This beam ties the front and rear corner brackets on the right of a drone's frame. Datum: outer face, mid-height; x runs rearward, z up.

- Spans x = -178 to 32; the brackets are 72 high.
- M8 screws enter from outside in 36 x 30 rectangles: one centred at x = -146, its long side leaning 13.5° rearward at the top; one at x = 0, leaning 37° forward.
- 8 mm dowels reach 9 mm in at (-169, 23), (-123, -23), (-23, 23) and (23, -23).
- Battery guides bear on the inner face, 25 mm in, with M4 screws at x = -63 and 13, z = -17.
- A cover sits on top, with 4.2 mm tapping screws at x = -109 and -19, 13.5 mm in.
- Four leads of 3 to 7 mm run from end to end, protected; a soft bush, pressed 4.5 mm deep into each end of the beam, holds them apart and off the metal.
- Each end takes up to 660 N m of upright bending.
- Outdoors, washed daily; 20,000 a year.

The leads need a protected way through and the load is bending, so I use a closed box, extruded in 6063-T6, sawn to 210 mm, drilled and tapped in a jig.

The section is 25 x 72 mm. Bending alone gives about 43 MPa, and about 50 where the screw holes cut it. The joints decide the walls. Each pair of dowels stands 65 mm apart, so 660 N m puts 10.2 kN on a dowel. Over 9 mm of depth that is 140 MPa of bearing; a 4.5 mm wall would see twice as much. So the outer wall is 10 mm, which also gives the M8 screws a full diameter of thread, and the other three are 4.5 mm, enough for M4 and tapping screws.

The hollow is then 10.5 x 63 mm, and the leads lie in it one above another. The dowel holes are reamed together with the brackets.

The model, in CadQuery:

```python
"""Right beam."""

import math
import cadquery as cq

PILOT = {2.9: 2.3, 4.2: 3.3}  # for tapping screws
FRONT, REAR = 0, 1
ARM_Z = 717
BEAM_W, BEAM_H, BEAM_WALL, BEAM_SCREW_WALL = 25, 72, 4.5, 10
SIDE_BEAM_Y = (-178, 32)
FRAME_SCREW = 8
DOWEL, SIDE_DOWELS = (8, 16), [(23, -23), (-23, 23)]
LEG_Y, RAKE = (-146, 0), (-13.5, 37)  # at the height of the arms
LEG_SCREWS = [(a, b) for a in (-18, 18) for b in (-15, 15)]
SIDE_COVER_Y = -64
SIDE_SCREWS = (-45, 45)
BATTERY_Y = -25
GUIDE_SCREWS = (-38, 38)
GUIDE_SCREW_Z = 700


def polar(r, degrees):
    return r * math.cos(math.radians(degrees)), r * math.sin(math.radians(degrees))


def leg_screws(end):
    """Where the screws of a leg's flange cross the outer face of the beam."""
    c, s = polar(1, RAKE[end])
    return [(LEG_Y[end] - a * s + b * c, a * c + b * s) for a, b in LEG_SCREWS]


def dowels(end):
    """A corner's two dowels, each where it crosses the outer face of the beam."""
    return [(LEG_Y[end] + y, z) for y, z in SIDE_DOWELS]


BEAM_CORNER = 1.5
SIDE_SCREW_Y = 13.5

start, end = SIDE_BEAM_Y
length = end - start

hollow = (
    cq.Workplane("XY", origin=(start, BEAM_SCREW_WALL, 0))
    .box(length, BEAM_W - BEAM_WALL - BEAM_SCREW_WALL, BEAM_H - 2 * BEAM_WALL, centered=(False, False, True))
    .edges("|X")
    .fillet(BEAM_CORNER)
)
beam = (
    cq.Workplane("XY", origin=(start, 0, 0))
    .box(length, BEAM_W, BEAM_H, centered=(False, False, True))
    .edges("|X")
    .fillet(BEAM_CORNER)
    .cut(hollow)
)

frame_screws = (
    cq.Workplane("XZ")
    .pushPoints(leg_screws(FRONT) + leg_screws(REAR))
    .circle(FRAME_SCREW / 2)
    .extrude(-BEAM_SCREW_WALL)
)
cover_screws = (
    cq.Workplane("XY", origin=(0, 0, BEAM_H / 2))
    .pushPoints([(SIDE_COVER_Y + y, SIDE_SCREW_Y) for y in SIDE_SCREWS])
    .circle(PILOT[4.2] / 2)
    .extrude(-BEAM_WALL)
)
guide_screws = (
    cq.Workplane("XZ", origin=(0, BEAM_W, 0))
    .pushPoints([(BATTERY_Y + y, GUIDE_SCREW_Z - ARM_Z) for y in GUIDE_SCREWS])
    .circle(4 / 2)
    .extrude(BEAM_WALL)
)
dowel_holes = (
    cq.Workplane("XZ")
    .pushPoints(dowels(FRONT) + dowels(REAR))
    .circle(DOWEL[0] / 2)
    .extrude(-BEAM_SCREW_WALL)
)

result = beam.cut(frame_screws).cut(cover_screws).cut(guide_screws).cut(dowel_holes)
```
